An indexing table's spindle runs in two taper roller bearings that must be pressed together with 3 kN. This part passes that force to the rear bearing. It also turns inside the seal that keeps the gear oil out of the brake.
- Datum: the spindle's rear end. The spindle is 70.01 mm in diameter here.
- The rear bearing's inner ring, 85 mm outside, begins 11 mm in front of the datum.
- A brake pack is screwed against the spindle's end. Its flat front face, 78 mm outside, pushes the part forward; its discs reach out to 138 mm.
- The shaft seal, 80 × 105 × 10 mm, lies from 0 to 10 mm, with its lip at about 7 mm. It is pushed on from the rear, over the part.
- Oil must not creep along the spindle either.
- The preload is set for each table at assembly.
- Endless rotation at 50 rpm; 400 a year.

One ring does both jobs: its length sets the preload and its outside carries the seal. It is turned from C45, hardened because a rubber lip rubs on it for life, and ground.

The length is 11 mm nominal and is ground to suit each pair of bearings. A longer sleeve pushes the inner ring further forward and raises the preload.

The outside is 80 mm for the seal, and still lies within the bearing ring's 85 mm. Its rear 3 mm taper to 77 mm, so that the seal's lip rides up when it is pushed on from behind. The lip then runs about 4 mm past the taper.

The bore has 0.02 mm of play on the 70.01 mm spindle, so the sleeve can slide to the bearing but could leak. An inner groove, 2.7 mm wide and 1.5 mm deep, therefore holds an O-ring of 2 mm cord, squeezed by 25%.

The model, in build123d:

```python
"""Preload sleeve. The brake pack presses it on the rear bearing; the rear seal runs on it."""

from collections import namedtuple
from build123d import *

SLIP = 0.03
EDGE = 0.5
THIN_W = 2.7
THIN_H = 1.5
Tapered = namedtuple("Tapered", "bore od width cup race")  # cup: the outer ring's width; race: its least bore
LeadIn = namedtuple("LeadIn", "d long")  # a step of a turned piece that tapers off to d, for a seal to pass
Ring = namedtuple("Ring", "bore od width")
Groove = namedtuple("Groove", "z width mouth root")


def length(steps):
    return sum(long for _, long in steps)


REAR_BEARING = Tapered(70, 100, 20, 16, 88.5)
REAR_SEAL = Ring(80, 105, 10)
SPINDLE_X = 23
REAR_CUP_X = 54
SLEEVE_L = REAR_CUP_X - REAR_BEARING.width - SPINDLE_X  # ground to the bearings' preload of 3 kN
SLEEVE_OUT, SLEEVE_IN = [LeadIn(77, 3), (REAR_SEAL.bore, SLEEVE_L - 3)], [(REAR_BEARING.bore + SLIP, SLEEVE_L)]
SLEEVE_GROOVE = Groove(5, THIN_W, REAR_BEARING.bore, REAR_BEARING.bore + 2 * THIN_H)


def contour(steps, side=1, z=0):
    """The (radius, z) line of a stepped outside (side 1) or bore (side -1), with its edges broken."""
    points = []
    for before, step, after in zip([None, *steps], steps, [*steps[1:], None]):
        r, long = step[0] / 2, step[1]
        first, last = (r and long > 2 * EDGE and (not other or type(other) is tuple and side * (r - other[0] / 2) > EDGE) for other in (before, after))
        if type(step) is LeadIn:
            points += [(r, z if first else z + long)]
        else:
            points += [(r - side * EDGE, z), (r, z + EDGE)] if first else [(r, z)]
            points += [(r, z + long - EDGE), (r - side * EDGE, z + long)] if last else [(r, z + long)]
        z += long
    return points


def half_section(outside, inside=None, grooves=(), z=0):
    """The sketch that a turned piece is revolved from."""
    with BuildSketch(Plane.XZ) as section:
        Polygon(*contour(outside, 1, z), *contour(inside or [(0, length(outside))], -1, z)[::-1], align=None)
        for groove in grooves:
            with Locations(((groove.mouth + groove.root) / 4, groove.z + groove.width / 2)):
                Rectangle(abs(groove.mouth - groove.root) / 2, groove.width, mode=Mode.SUBTRACT)
    return section.sketch


with BuildPart() as sleeve:
    revolve(half_section(SLEEVE_OUT, SLEEVE_IN, [SLEEVE_GROOVE]), Axis.Z)

result = sleeve.part
```
